- Fixed half of a twist-together hose coupling on a hydrant's outlet. Datum: the outlet's end face, distances outward.
- Outlet: male M64 x 2 thread, 28 mm long behind the datum. A rubber washer, 61.5/52 × 3 mm, seals on its end and is squeezed to 2.4 mm.
- Other half: front face at 23.5 mm, 73 mm sleeve, two ledges 82 mm across, to be hooked on faces at 30.5 mm. Its two opposite hooks, about 13 mm wide and bored 74 mm, pull outward on faces at 14.5 mm. It needs matching hooks and ledges here, and locks in about a quarter turn.
- Face gasket: 60 mm across at the front, 62 mm at its rim, seated at 17.5 mm; bore 50 mm. Drawing the gaskets together takes 2 mm.
- Load: 3.4 kN of pull at 12 bar. Must not unscrew with the hose.
- Seawater, deck knocks; 1,500 a year.

Both halves must hook each other, so this one carries two claws and two ledges on a 73 mm sleeve, 37.5 mm long. It is phosphor bronze, sand-cast round a core and turned from both ends.

The ledges are 82 mm across, so each hook overlaps them by 4 mm. Shared by four hooks, the pull is 850 N on about 13 × 4 mm, or 16 MPa. A milled ramp falls 3.5 mm over 66 degrees, more than the gaskets need, and ends in a flat land that does not let the pull unwind the joint. The slots under the hooks are 84.5 mm across and clear the other ledges by 1.25 mm. Fins out to 55 mm radius give the hand a grip.

Inside, a shoulder squeezes the washer in a pocket beyond the thread. The sleeve is 4.5 mm thick over the thread, which limits the M6 set screw to 4 mm. It bears on the outlet 6 mm behind its end, clear of the washer, and marks the thread there.

CAD program (FreeCAD, mm):

```python
"""Coupling base.

z = 0 is its front face, 21.5 mm outward of the outlet's end face; +z runs back toward the hydrant.
FACE_X and OUTLET_L are measured from the hydrant's upright axis.
"""

import math
import FreeCAD as App
import Part
from FreeCAD import Vector

DRAFT = 2
EDGE = 0.5
LEAD_IN = 1
RELIEF_OVER = 0.5
SQUEEZE = 0.2  # of the flat rubber gaskets
OUTLET_GASKET_T = 3
OUTLET_L = 100
OUTLET_M = 64
BORE = 50
SLEEVE_OD = 73
BASE_L = 37.5
SLEEVE_EDGE = 1
FACE_X = -121.5
FACE_GAP = 2
CLAW_L, CLAW_W, CLAW_HEEL, FIN_R, FIN_T, FIN_SAG, FIN_HOLLOW, CLAW_ROUND = 31, 13, 42, 55, 4, 7, 30, 1
LEDGE_D, LEDGE_T, LEDGE_CAST, LEDGE_END = 82, 7, 8.5, 19
LEDGE_LEAD, LEDGE_LEAD_ANGLE = 2.5, 38  # the ledge's tip is cut back, and lifts a sagging half to the centre
LAND_FROM, LAND_TO, RAMP_TO, RAMP_DROP, LAND_R = 27, 58, 124, 3.5, 6  # angles from the fin; the ramp drops further than the 2 mm that draws the gaskets together
HOOK_CAST, HOOK_D, SLOT_D, HOOK_Z = 33, 74, 84.5, -FACE_GAP - LEDGE_T  # the hooks centre on the other sleeve; the slots clear its cast ledges
CLAW_FRONT = -(FACE_GAP + CLAW_L) / 2
SEAL_D, SEAL_SEAT, SEAL_RIM_D, SEAL_RIM_H = 60, 4, 62, 2
SHOULDER_Z = -FACE_X - OUTLET_L - (1 - SQUEEZE) * OUTLET_GASKET_T
BASE_MINOR, BASE_RELIEF_Z, BASE_RELIEF = 61.85, SHOULDER_Z + 2, 4  # the thread's core runs on as a pocket for the outlet gasket
SET_SCREW_Z = 27.5
SET_SCREW_M = 6
HOOK_BORE = [(HOOK_D + 2 * LEAD_IN, CLAW_FRONT), (HOOK_D, CLAW_FRONT + LEAD_IN)]
SEAL_GROOVE = [(SEAL_D, 0), (SEAL_D, SEAL_SEAT - SEAL_RIM_H), (SEAL_RIM_D, SEAL_SEAT - SEAL_RIM_H), (SEAL_RIM_D, SEAL_SEAT)]

ORIGIN = Vector(0, 0, 0)
X, Y, Z = Vector(1, 0, 0), Vector(0, 1, 0), Vector(0, 0, 1)


def tan(degrees):
    return math.tan(math.radians(degrees))


def polygon_face(points):
    return Part.Face(Part.makePolygon(points + points[:1]))


def turned(*corners):
    """A solid about z, from the corners (diameter, z) of its section."""
    return polygon_face([Vector(d / 2, 0, z) for d, z in corners]).revolve(ORIGIN, Z, 360)


def claw():
    """A finned claw on +x as cast, with its hook toward +y and its foot on the sleeve."""
    front, back = CLAW_FRONT, CLAW_FRONT + CLAW_L
    over = 1  # the fin and the foot run past the drafted sides, which trim them
    bottom = front - over
    tip, heel = Vector(FIN_R, FIN_T / 2, bottom), Vector(CLAW_HEEL, CLAW_W, bottom)
    outline = Part.makePolygon([
        heel,
        Vector(HOOK_CAST + CLAW_W * tan(DRAFT), CLAW_W, bottom),
        Vector(HOOK_CAST, 0, bottom),
        Vector(HOOK_CAST + FIN_T * tan(DRAFT), -FIN_T / 2, bottom),
        Vector(FIN_R + over, -FIN_T / 2, bottom),
        Vector(FIN_R + over, FIN_T / 2, bottom),
        tip,
    ])
    chord = heel - tip
    sag = FIN_HOLLOW - math.sqrt(FIN_HOLLOW**2 - (chord.Length / 2) ** 2)
    middle = (tip + heel) * 0.5 + Vector(-chord.y, chord.x, 0) * (sag / chord.Length)
    hollow = Part.Arc(tip, middle, heel).toShape()
    fin = Part.Face(Part.Wire(outline.Edges + [hollow])).extrude(Vector(0, 0, CLAW_L + 2 * over))

    foot = Part.makeCylinder(LEDGE_D / 2, back + over).common(
        Part.makeBox(FIN_R - HOOK_CAST, CLAW_W, back + over, Vector(HOOK_CAST, -CLAW_W, 0))
    )

    depth = CLAW_W + 1
    inset = depth * tan(DRAFT)
    side_r = ((CLAW_L / 2) ** 2 + FIN_SAG**2) / (2 * FIN_SAG)
    side = polygon_face([
        Vector(0, 0, front),
        Vector(0, depth, front + inset),
        Vector(0, depth, back - inset),
        Vector(0, 0, back),
    ]).extrude(Vector(FIN_R + over, 0, 0))
    side = side.common(
        Part.makeCone(side_r, side_r - inset, depth, Vector(FIN_R - side_r, 0, -FACE_GAP / 2), Y)
    )
    side = side.fuse(side.mirror(ORIGIN, Y))

    def is_outer(edge):
        middle = edge.CenterOfMass
        return math.hypot(middle.x, middle.y) > CLAW_HEEL + 0.5 and middle.y ** 2 > 0.01

    cast = fin.fuse(foot).common(side)
    return cast.makeFillet(CLAW_ROUND, [edge for edge in cast.Edges if is_outer(edge)])


def ledge_blank():
    """The ledge runs from the claw on +x round through -y, and ends in a lead-in."""
    tip = -math.sqrt((LEDGE_D / 2 - LEDGE_LEAD) ** 2 - LEDGE_END**2)
    sector = polygon_face([
        Vector(-LEDGE_END - 1, 0, 0),
        Vector(-LEDGE_END, tip, 0),
        Vector(FIN_R, tip - (FIN_R + LEDGE_END) * tan(LEDGE_LEAD_ANGLE), 0),
        Vector(FIN_R, 0, 0),
    ]).extrude(Vector(0, 0, LEDGE_CAST))
    ring = Part.makeCylinder(LEDGE_D / 2, LEDGE_CAST).cut(
        Part.makeCylinder(SLEEVE_OD / 2 - 1, LEDGE_CAST)
    )
    return ring.common(sector)


def ledge():
    """The ledge with the ramp that draws the other half's hook on, and the land where that rests."""
    reach = SLEEVE_OD / 2 + LAND_R - 0.05
    land_end = RAMP_TO - LAND_FROM
    helix = Part.makeHelix(RAMP_DROP * 360 / (RAMP_TO - LAND_TO), RAMP_DROP, reach)
    inner, outer = reach - 1.5 * LAND_R, reach + 1.5 * LAND_R
    low = LEDGE_T - RAMP_DROP
    high = low + LEDGE_CAST
    profile = Part.makePolygon([
        Vector(inner, 0, low),
        Vector(outer, 0, low),
        Vector(outer, 0, high),
        Vector(inner, 0, high),
        Vector(inner, 0, low),
    ])
    ramp = Part.Wire(helix).makePipeShell([profile], True, True)
    land = Part.makeCylinder(LEDGE_D, LEDGE_CAST, Vector(0, 0, LEDGE_T), Z, land_end)
    land_round = Part.makeCylinder(
        LAND_R,
        LEDGE_CAST,
        Vector(reach * math.cos(math.radians(land_end)), reach * math.sin(math.radians(land_end)), LEDGE_T),
    )
    return (
        ledge_blank()
        .rotated(ORIGIN, Z, RAMP_TO)
        .cut(ramp)
        .cut(land)
        .cut(land_round)
        .rotated(ORIGIN, Z, -RAMP_TO)
    )


def coupling_half(length):
    """A solid sleeve with two claws and two ledges; the hooks are bored, and slotted for the other half's ledges."""
    half = turned(
        (0, 0), (SLEEVE_OD, 0), (SLEEVE_OD, length - SLEEVE_EDGE), (SLEEVE_OD - 2 * SLEEVE_EDGE, length), (0, length)
    )
    for feature in (claw(), ledge()):
        half = half.fuse(feature).fuse(feature.rotated(ORIGIN, Z, 180))
    return half.removeSplitter().cut(
        turned((0, 0), (SLOT_D, 0), (SLOT_D, HOOK_Z), (HOOK_D, HOOK_Z), *HOOK_BORE[::-1], (0, CLAW_FRONT))
    )


base = coupling_half(BASE_L)
base = base.cut(
    turned((0, 0), *SEAL_GROOVE, (BORE, SEAL_SEAT), (BORE, SHOULDER_Z), (BASE_MINOR, SHOULDER_Z), (BASE_MINOR, BASE_RELIEF_Z),
           (OUTLET_M, BASE_RELIEF_Z), (OUTLET_M, BASE_L - EDGE), (OUTLET_M + 2 * EDGE, BASE_L), (0, BASE_L))
)
base = base.cut(
    Part.makeCylinder((OUTLET_M + RELIEF_OVER) / 2, BASE_RELIEF, Vector(0, 0, BASE_RELIEF_Z))
)
base = base.cut(
    Part.makeCylinder(SET_SCREW_M / 2, SLEEVE_OD, Vector(0, 0, SET_SCREW_Z), X)
)

result = base.removeSplitter()
Part.show(result)
```
